- Sits on top of a quadcopter's propeller hub and clamps it to the motor.
- Datum: the hub's top face, on the rotor's axis.
- Hub: glass-filled nylon, 24 mm across and 10.5 mm high. Two pockets open in its top face, within 10.3 mm of the axis.
- Two holes pass through the hub at 6 mm either side of the axis. Below it the motor has M3 threads, 4.9 mm deep; nothing may come out beneath them.
- Load: 14 N of thrust pulls the hub against the cap; peak torque 0.45 N m; 7,000 rpm.
- Removed with a hand key for packing.
- Dry outdoor use; 800 a year.

Screw heads directly on the nylon would press on about 32 mm² and sink in over time. A stiff disc spreads the clamping over some 310 mm² of hub, ten times as much, and closes the pockets as well.

I turn it from 6061 bar, 25.5 mm across, so it overlaps the hub by 0.75 mm all round. It is 3.5 mm thick with a 1.2 mm chamfer on the top edge. The two screw holes are milled afterwards.

The recesses are 2.2 mm deep. An M3 button head, 1.65 mm high, disappears in them, and 1.3 mm of metal stays underneath. An M3 × 16 screw then reaches 16 − 1.3 − 10.5 = 4.2 mm into the motor's thread and stops 0.7 mm short of its far side. Without the recess it would catch only 2 mm.

Both recesses are equal and opposite, so the cap stays balanced.

CAD program (build123d, mm):

```python
"""Propeller cap."""

from build123d import *

CLEAR = {2: 2.4, 2.5: 2.9, 3: 3.4}
HUB_SCREWS = 12
CAP_D, CAP_T, CAP_EDGE, CAP_SINK, SINK_D = 25.5, 3.5, 1.2, 2.2, 6.2
LOW = (Align.CENTER, Align.CENTER, Align.MIN)

with BuildPart() as cap:
    Cylinder(CAP_D / 2, CAP_T, align=LOW)
    chamfer(cap.edges().sort_by(Axis.Z)[-1], CAP_EDGE)
    with Locations((-HUB_SCREWS / 2, 0, CAP_T), (HUB_SCREWS / 2, 0, CAP_T)):
        CounterBoreHole(CLEAR[3] / 2, SINK_D / 2, CAP_SINK)

result = cap.part
```
